This conductor joins the lower contact of a 15 kV fuse cutout to the terminal clamp for the load cable. A steel bracket beside it takes all cable forces.

- Carry 100 A continuously at about 3.5 A/mm² or less.
- Datum: the axis of a vertical M10 bolt and the underside of the hinge that it passes through.
- Upper joint: clamped between that underside and the contact's root, which is 30 mm wide and reaches 11 mm behind the bolt.
- Lower joint: on the rear face of the bracket's leg, which runs down and leans 6 degrees forward. The clamp's M10 bolt crosses this face 19.9 mm behind and 35.6 mm below the datum. Both bolts are carriage bolts; the square neck of the clamp's, 10.6 mm wide at most, stands about 1 mm out of this face.
- The bracket's bend has an outside radius of 10 mm.
- The clamp's jaw is 24 mm high, and its lips stand 31 mm apart astride the conductor.
- Rain, frost, -40 to +40 °C.
- Make 30,000 a year, at low cost.

With the force taken by steel, only the current sets the section, and copper is the costly material here. A strip of 30 x 1.5 mm has 45 mm². Beside its 11 mm square bolt holes 28.5 mm² are left, which makes 3.5 A/mm² at 100 A. A 5 mm thick strip of the same width would take over three times the copper.

The width of 30 mm covers the contact's root and fits between the clamp's lips with 0.5 mm on each side.

The strap lies flat under the hinge, then turns down through 96 degrees to follow the leaning leg. Its inside bend radius is 10 mm, like the outside of the bracket's bend. The upper hole ends about 7 mm before the bend, so bending doesn't distort it. The lower end stops 12 mm past the clamp bolt, level with the jaw's edge.

It is blanked and bent in a progressive die and tumbled to take off burrs.

CAD program (FreeCAD, mm):

```python
"""Lower strap.

Origin on the fuse holder's pivot axis, x forward and z up; the brief's datum lies at x = -64, z = 33.
"""

import math

import FreeCAD as App
import Part
from FreeCAD import Vector

MID_Z = 238
PAD_T = 10
INSERT_Z = 172
LOWER_REACH = 72
SQUARE_HOLE = 11
BAR_T = 5
BAR_R = 5
STRIP_T = 1.5
STRAP_W = 30
LAP = 13
PLY = (BAR_T + STRIP_T) / 2  # from the middle of a bracket to the middle of its strap
PIVOT_X, PIVOT_Z = 136, 24
WEB_T = 4
BACKUP_T = 0.8
LEG_TILT = 6
LEG_BOLT = 29.2
HINGE_TOP = MID_Z - INSERT_Z - PAD_T / 2 - PIVOT_Z
BOLT_X = LOWER_REACH - PIVOT_X
STRAP_Z = HINGE_TOP - WEB_T - STRIP_T / 2
FORK_Z = STRAP_Z - STRIP_T
CLAMP_H = 24


def ray(length, angle):
    a = math.radians(angle)
    return Vector(length * math.cos(a), 0, length * math.sin(a))


def parallel(path, gap):
    """The path that runs a gap to the left of this one."""
    ways = [(b - a).normalize() for a, b in zip(path, path[1:])]
    normals = [Vector(-w.z, 0, w.x) for w in ways]
    return [p + (m + n) * (gap / (1 + m.dot(n))) for p, m, n in zip(path, normals[:1] + normals, normals + normals[-1:])]


LEG_TOP, LEG_WAY = Vector(BOLT_X - 20.5, 0, FORK_Z - BACKUP_T - PLY), ray(1, LEG_TILT - 90)
STRAP_KNEE = LEG_TOP + LEG_WAY * ((STRIP_T + BACKUP_T) / LEG_WAY.z)  # the contact and its backup spring, 2.3 thick together, lie between strap and bracket
LOWER_STRAP = parallel([Vector(BOLT_X + LAP, 0, STRAP_KNEE.z), STRAP_KNEE, LEG_TOP + LEG_WAY * (LEG_BOLT + CLAMP_H / 2)], -PLY)
LOWER_CLAMP = App.Placement(LEG_TOP + LEG_WAY * LEG_BOLT, App.Rotation(Vector(0, 1, 0), -90 - LEG_TILT))


def rounded(start, knee, end, r):
    """The edges from start to end, with a round corner at the knee."""
    u, v = (start - knee).normalize(), (end - knee).normalize()
    half = u.getAngle(v) / 2
    p, q = knee + u * (r / math.tan(half)), knee + v * (r / math.tan(half))
    middle = knee + (u + v).normalize() * (r / math.sin(half) - r)
    return [
        Part.LineSegment(start, p).toShape(),
        Part.Arc(p, middle, q).toShape(),
        Part.LineSegment(q, end).toShape(),
    ]


def bent(path, t, r, width):
    """A strip along a middle line that bends once to the left, with inside radius r."""
    inside, outside = parallel(path, t / 2), parallel(path, -t / 2)
    edges = rounded(*inside, r)
    edges.append(Part.LineSegment(inside[-1], outside[-1]).toShape())
    edges += rounded(*reversed(outside), r + t)
    edges.append(Part.LineSegment(outside[0], inside[0]).toShape())
    profile = Part.Face(Part.Wire(edges))
    return profile.translated(Vector(0, -width / 2, 0)).extrude(Vector(0, width, 0))


def punched(strip, *bolts):
    """A bent strip with a square hole at each carriage bolt."""
    for bolt in bolts:
        hole = Part.makeBox(SQUARE_HOLE, SQUARE_HOLE, 2 * BAR_T, Vector(-SQUARE_HOLE / 2, -SQUARE_HOLE / 2, -BAR_T))
        strip = strip.cut(hole.transformed(bolt.toMatrix()))
    return strip


result = punched(
    bent(LOWER_STRAP, STRIP_T, BAR_R + BAR_T, STRAP_W),
    App.Placement(Vector(BOLT_X, 0, STRAP_Z), App.Rotation()),
    LOWER_CLAMP,
)
Part.show(result)
```
